The hub joins two swinging blades to a toy drone's propeller shaft. Heights z are from the arm's underside, in mm.

- Shaft: tip 1.4 diameter, knurled, from z 13.65 to 16.9; the hub is pressed on.
- Below: a 4.4 hole in the arm, floor z 13.2, then a lamp-lit ring, 14.6 across, with a 4.9 hole and its top at z 17.7. Light should pass.
- Blades: eyes 6.0 across, 1.6 thick, holes 2.6, pivoting 6.3 from the axis. Their trailing edges hang about 3.8 below the eyes and must never swing into the ring; about 90° each way is enough.
- Above: a cap, underside z 21.2, with a 5.2 boss down to z 20.5, keyed by two 1.75 holes over the pivots and held by one central 1.4 tapping screw.
- Loads: 12 N outward from each blade, 9 mN·m, 0.5 N of lift.
- 400,000 a year.

Light has to pass and the posts take a steady pull, so I choose clear polycarbonate, injection moulded. A 19 x 6.4 mm bar, 1.1 thick, starts at z 18.2, half a millimetre above the ring. A 3.7 mm stem reaches down to z 13.5 and grips the shaft in a 1.39 mm bore.

The blades turn on 2.4 mm posts with 0.15 mm of play above and below. Taken as a bare cantilever, a post sees 12 x 0.95 / 1.36 = 8 MPa. I count on no help from the cap, whose 1.75 mm holes leave the post's end 0.075 mm of room all round. So the bar beside the post bends too, its middle 1.5 mm below the pull: 12 x 1.5 / 1.29 + 12 / 7.04 = 16 MPa, twice the post's stress but only about a quarter of polycarbonate's yield, near 60 MPa. The posts end in 1.6 mm spigots that key the cap, so the screw carries no torque.

Between the posts a raised block, 7.7 mm long, takes the screw. Its sides are hollowed round the blade eyes, and its corners stop the blades near 90°, before they can swing into the ring. Two short pins stand under the bar's ends.

The model, in CadQuery:

```python
"""Propeller hub."""

from math import radians, tan
import cadquery as cq

FINE_DRAFT = 0.6
SHAFT_Z = (1.1, 16.9)
SHAFT_TIP_D = 1.4
KNURL_FIT = 0.01
HUB_Z, HUB_T, HUB_L, HUB_W, HUB_STEM_D, HUB_STEM_Z = 18.2, 1.1, 19, 6.4, 3.7, 13.5
BLADE_PIVOT, POST_D, EYE_D, EYE_T, BLADE_PLAY, CAP_T = 6.3, 2.4, 6.0, 1.6, 0.15, 1.3
BLADE_Z = HUB_Z + HUB_T + BLADE_PLAY
CAP_Z = BLADE_Z + EYE_T + BLADE_PLAY
HUB_SCREW_Z, HUB_PILOT = CAP_Z + 0.4, 1.2  # PC takes a wider pilot than ABS
SPACER_L, SPACER_TOP = 7.7, HUB_SCREW_Z - 1.1  # the spacer's corners stop the blades before they can reach the pod ring


def level(z):
    return cq.Workplane("XY", origin=(0, 0, z))


def rounded(width, length, radius, start, end):
    return level(start).rect(width, length).extrude(end - start).edges("|Z").fillet(radius)


def make_hub():
    """At its height above the arm's underside."""
    plate = rounded(HUB_L, HUB_W, HUB_W / 2 - 0.6, HUB_Z, HUB_Z + HUB_T)

    stem_tip = HUB_STEM_D / 2 - (HUB_Z - HUB_STEM_Z) * tan(radians(FINE_DRAFT))
    stem = (
        cq.Workplane("XZ")
        .polyline([(0, HUB_STEM_Z), (stem_tip, HUB_STEM_Z), (HUB_STEM_D / 2, HUB_Z), (0, HUB_Z)])
        .close()
        .revolve(360, (0, 0), (0, 1))
    )

    eyes = (
        level(HUB_Z + HUB_T)
        .rarray(2 * BLADE_PIVOT, 1, 2, 1)
        .circle(EYE_D / 2 + 0.3)
        .extrude(SPACER_TOP - HUB_Z - HUB_T)
    )
    spacer = rounded(SPACER_L, HUB_W, 0.4, HUB_Z + HUB_T, SPACER_TOP).cut(eyes)

    posts = level(HUB_Z).rarray(2 * BLADE_PIVOT, 1, 2, 1).circle(POST_D / 2).extrude(CAP_Z - HUB_Z)
    post_tips = (
        level(CAP_Z)
        .rarray(2 * BLADE_PIVOT, 1, 2, 1)
        .circle(POST_D / 2 - 0.4)
        .extrude(CAP_T - 0.2)
        .faces(">Z")
        .edges()
        .chamfer(0.2)
    )
    end_pins = (
        level(HUB_Z - 0.8)
        .rarray(HUB_L - 1.6, 1, 2, 1)
        .circle(0.7)
        .extrude(0.8)
        .faces("<Z")
        .edges()
        .chamfer(0.3)
    )

    socket = level(HUB_STEM_Z).circle((SHAFT_TIP_D - KNURL_FIT) / 2).extrude(SHAFT_Z[1] - HUB_STEM_Z)
    pilot = level(SHAFT_Z[1] - 0.1).circle(HUB_PILOT / 2).extrude(CAP_Z - SHAFT_Z[1] + 0.1)

    return (
        plate.union(stem)
        .union(spacer)
        .union(posts)
        .union(post_tips)
        .union(end_pins)
        .cut(socket)
        .cut(pilot)
        .faces("<Z")
        .edges(cq.selectors.RadiusNthSelector(0))
        .chamfer(0.15)
    )


result = make_hub()
```
